The grip of a pool robot's handle is hollow and open at the back. Only its middle may float, and just enough to raise the handle; its two ends must fill with water. This part closes the back.

Measured from the handle's hinge line and its centre line, in mm:

- The grip lies between two arcs. The inner one crosses the centre line at 77 (radius 195), the outer one at 110.5 (radius 214). Its ends are near ±68.
- The grip's walls are 2.5 thick. Two cross walls, with inner faces at ±20, shut off the middle.
- In the middle lies a foam block 36 by 24 by 8, centred at 93.3, flush with the open edge.
- Wet hands hold it, with up to 200 N along the handle.
- The handle leans up to 58° either way from upright. When it leans toward the robot's tail, the grip's back faces down.
- Depth 3 m, chlorinated water, sun.

The joint round the middle is permanent and watertight. Yearly need: 30,000.

Two jobs meet here: a sealed lid for the middle and a vented one for the ends. One ASA moulding does both. ASA stands the sun and can be bonded with methacrylate.

The plate is 1.7 mm thick and follows the grip's two arcs, with its edges sloped by 4° to leave the mould. The slope alone would not keep them from catching the hand: it draws them in by only 0.12 mm and would leave a sharp corner of 94° round the back of a grip that is pulled with up to 200 N. So that corner is rounded to a radius of 1 mm. In the middle a spigot ring stands 3 mm into the chamber, between the cross walls. It leaves a 0.1 mm gap for adhesive all round, so the bond is a long lap in shear and not only a butt joint. The ring's wall is 1.2 mm thick, and it is open inside so that the foam lies against the plate.

Four holes of 7.5 mm, two for each end, let water in and air out. At each end one lies near the cross wall and one near the tip, so air can leave while the handle stands upright or leans with the cap on top. At 58° with the cap underneath, about 2.6 cm³ of air stays in each end until the handle is raised. So the robot should be lowered into the water by its upright handle.

CAD program (OpenSCAD, mm):

```openscad
// Float cap. Shuts the back of the grip, bonded all round its spigot; its holes flood the two ends.

$fn = 96;
eps = 0.01;

DRAFT = 1;
SIDES = [1, -1];
HANDLE_HALF = 121;
HANDLE_IN = 88;
// corners as [x, y, radius]
BAND = [[0, 88, 196], [HANDLE_IN, 59, 25], [HANDLE_IN, 0, 0],
        [HANDLE_HALF, 0, 0], [HANDLE_HALF, 82, 68], [0, 120, 213]];
GRIP = [[71, 50, 0], [67, 125, 0]];
// half thicknesses of legs and grip, then the wall, and how far the grip stands out from the band
LEG_T = 4.8;
GRIP_T = 6;
HANDLE_WALL = 2.2;
GRIP_PROUD = 0.7;
FLOAT_HALF = 20;
FLOOD_D = 7.5;
FLOOD_HOLES = [[27.5, 101.5], [61, 74.5]];
BOND = 0.1;

CAP_BACK = -GRIP_T - 0.5;
CAP_DRAFT = 4;
EDGE_R = 1;
EDGE_STEPS = 12;
ARC_STEPS = $fn / 2;

function unit(v) = v / norm(v);

// The whole outline from its right half, anticlockwise.
function symmetric(half) = concat(half,
    [for (i = [len(half) - 1 : -1 : 0]) if (half[i][0] != 0) [-half[i][0], half[i][1], half[i][2]]]);

function oblong(x0, x1, y0, y1) = [[x0, y0, 0], [x1, y0, 0], [x1, y1, 0], [x0, y1, 0]];

// Points of a rounded corner p between its neighbours, moved outward by grow.
function bend(before, p, after, radius, grow) =
    let (into = unit(p - before),
         onward = unit(after - p),
         tip = p + [into[1] + onward[1], -into[0] - onward[0]] * grow / (1 + into * onward))
    radius == 0 ? [tip] :
    let (hand = sign(cross(into, onward)),
         turn = acos(into * onward),
         r = radius + hand * grow,
         centre = tip + unit(onward - into) * r / cos(turn / 2),
         heading = atan2(into[1], into[0]))
    [for (i = [0 : ARC_STEPS])
        let (a = heading + hand * (turn * i / ARC_STEPS - 90))
        centre + r * [cos(a), sin(a)]];

// A closed outline through corners [x, y, radius], moved outward by grow.
function outline(corners, grow = 0) =
    let (n = len(corners), points = [for (c = corners) [c[0], c[1]]])
    [for (k = [0 : n - 1])
        each bend(points[(k + n - 1) % n], points[k], points[(k + 1) % n], corners[k][2], grow)];

// A straight loft of one outline through levels [z, grow], lowest first.
module prism(corners, levels) {
    rings = [for (l = levels) [for (p = outline(corners, l[1])) [p[0], p[1], l[0]]]];
    n = len(rings[0]);
    top = (len(levels) - 1) * n;
    polyhedron(
        points = [for (ring = rings) each ring],
        faces = concat(
            [[for (i = [0 : n - 1]) i]],
            [[for (i = [n - 1 : -1 : 0]) top + i]],
            [for (k = [0 : len(levels) - 2], i = [0 : n - 1])
                let (a = k * n + i, b = k * n + (i + 1) % n)
                [a, a + n, b + n, b]]),
        convexity = 6);
}

// A prism that has the outline at height root and narrows toward tip.
module drafted(corners, root, tip, grow = 0) {
    wide = [root, grow];
    narrow = [tip, grow - abs(tip - root) * tan(DRAFT)];
    prism(corners, root < tip ? [wide, narrow] : [narrow, wide]);
}

// Levels of the plate: a rounded back edge, then the drafted side.
function plate_levels(grow) =
    let (inset = (-LEG_T - CAP_BACK - EDGE_R) * tan(CAP_DRAFT) + EDGE_R / cos(CAP_DRAFT))
    concat(
        [for (i = [0 : EDGE_STEPS])
            let (a = 90 - (90 - CAP_DRAFT) * i / EDGE_STEPS)
            [CAP_BACK + EDGE_R * (1 - sin(a)), grow - inset + EDGE_R * cos(a)]],
        [[-LEG_T, grow]]);

module middle(grow, root, tip)
    drafted(oblong(-FLOAT_HALF, FLOAT_HALF, 60, 125), root, tip, grow);

// the hand closes round the back edge
module plate()
    intersection() {
        prism(symmetric(BAND), plate_levels(GRIP_PROUD - 0.1));
        prism(symmetric(GRIP), plate_levels(-0.1));
    }

module spigot()
    intersection() {
        drafted(symmetric(BAND), -LEG_T - 0.5, -LEG_T + 3, GRIP_PROUD - (HANDLE_WALL + 0.3 + BOND));
        middle(0.15 - BOND, -LEG_T - 1, -LEG_T + 4);
    }

module spigot_room()
    intersection() {
        drafted(symmetric(BAND), -LEG_T + 4, -LEG_T, GRIP_PROUD - HANDLE_WALL - 1.6);
        middle(-1.2, -LEG_T + 4, -LEG_T);
    }

difference() {
    union() {
        plate();
        spigot();
    }
    spigot_room();
    for (s = SIDES, p = FLOOD_HOLES)
        translate([s * p[0], p[1], CAP_BACK - eps])
            cylinder(d = FLOOD_D, h = -LEG_T - CAP_BACK + 2 * eps);
}
```
